Design the collar at the top of a camera mast's outer tube. It guides the tube that slides inside, keeps it from turning, stops it at both ends of its stroke and keeps dirt out. Heights are from the outer tube's top end.

The outer tube is 82.55 mm outside. The sliding tube is 69.85 mm, with a keyway on its +x side, 6.05 wide and 1.2 deep. A 6 mm pin at +6 must stand in that keyway, and the keyway's ends strike it with up to 500 N.

Bought parts to house: a split guide ring 2.5 mm thick and 9.7 high, with its 8 mm gap at the pin, and a wiper 70 × 78 × 4.

With the mast up on a 35° slope, the sliding tube bends the guide with about 14 N m. A zoom camera on top shows any play. The next collar comes down to +26. Rain and dust; the mast drains at its foot. We build 60 masts a year.

Drawn tubes vary, so a bored guide would be loose on one mast and tight on the next. Here the play is set at assembly. The guide ring lies in a 75.15 mm seat, and three M6 set screws press it onto the tube. They stand at 60, 180 and 300°, which spaces them evenly and keeps them off the pin at 0°. The wall there is 16.4 mm thick, from an outside of 108, and takes a 16 mm set screw without a projecting head.

From the bottom up, a socket 82.85 mm wide and 10 deep is bonded over the outer tube. A lip 1.2 mm high carries the guide ring, and the wiper is pressed in above as its lid. The top is at 15 mm, well under the next collar.

The wiper alone wouldn't keep all dirt out. Its round lip can't fill the keyway, so with the mast up an opening of about 6 × 1.2 mm lets rain and dust in, and they would pass the pin through the guide ring's gap. That gap therefore gets a greased felt pad, 8 wide, 9.7 high and 3 mm thick, with a 6 mm hole for the pin. It goes in with the ring, before the wiper, and the pin is pressed in through it. Squeezed into the 2.65 mm between seat and tube, it shuts the way round the pin. The pin itself plugs the keyway, with grease in the 0.2 mm left under its tip. A thicker pad would stand in the keyway, whose ends would crop it against the pin. Water that still seeps through drains at the foot.

The pin's hole is 5.97 mm, a press fit, and goes right through the wall, so the end stops' 500 N passes straight into the collar. It is turned from 6061 aluminium, reamed and tapped in a jig, and anodised black.

The part in CadQuery (millimetres):

```python
"""Lower mast collar."""

import cadquery as cq

PRESS = 0.03
TUBE_PLAY = 0.3
OUTER_TUBE = (82.55, 6, 324)
MIDDLE_TUBE = (69.85, 53, 360)
KEY_HEIGHT = 6
GUIDE_STRIP = (2.5, 9.7)
STRIP_LIP = 1.2
STRIP_SCREW_ANGLES = (60, 180, 300)
WIPER_SEAT = 11
WIPER = 4


def radial_drill(outside, diameter, depth, angle=0):
    """A drill that enters a cylinder square to its surface at key height."""
    return (
        cq.Workplane("YZ", origin=(outside / 2, 0, KEY_HEIGHT))
        .circle(diameter / 2)
        .extrude(-depth)
        .rotate((0, 0, 0), (0, 0, 1), angle)
    )


def wiper_d(tube):
    return round(tube[0]) + 2 * WIPER


def mast_collar(tube, inner, outside):
    """The guide strip lies between a lip and the wiper, and three set screws close it onto the tube."""
    bore, seat, socket = inner[0] + 2 * TUBE_PLAY, inner[0] + TUBE_PLAY + 2 * GUIDE_STRIP[0], tube[0] + TUBE_PLAY
    collar = (
        cq.Workplane("XZ")
        .polyline([
            (socket / 2, -10),
            (outside / 2, -10),
            (outside / 2, WIPER_SEAT + WIPER),
            (wiper_d(inner) / 2, WIPER_SEAT + WIPER),
            (wiper_d(inner) / 2, WIPER_SEAT),
            (seat / 2, WIPER_SEAT),
            (seat / 2, STRIP_LIP),
            (bore / 2, STRIP_LIP),
            (bore / 2, 0),
            (socket / 2, 0),
        ])
        .close()
        .revolve(360, (0, 0, 0), (0, 1, 0))
    )
    collar = collar.edges(cq.selectors.RadiusNthSelector(-1)).chamfer(1.5)
    collar = collar.faces("<Z").edges(cq.selectors.RadiusNthSelector(0)).chamfer(0.5)
    collar = collar.faces(">Z").edges(cq.selectors.RadiusNthSelector(0)).chamfer(0.5)

    collar = collar.cut(radial_drill(outside, 6 - PRESS, 24))  # the pin; a greased felt pad round it fills the guide strip's gap
    for angle in STRIP_SCREW_ANGLES:
        collar = collar.cut(radial_drill(outside, 6, 24, angle))
    return collar


result = mast_collar(OUTER_TUBE, MIDDLE_TUBE, 108)
```
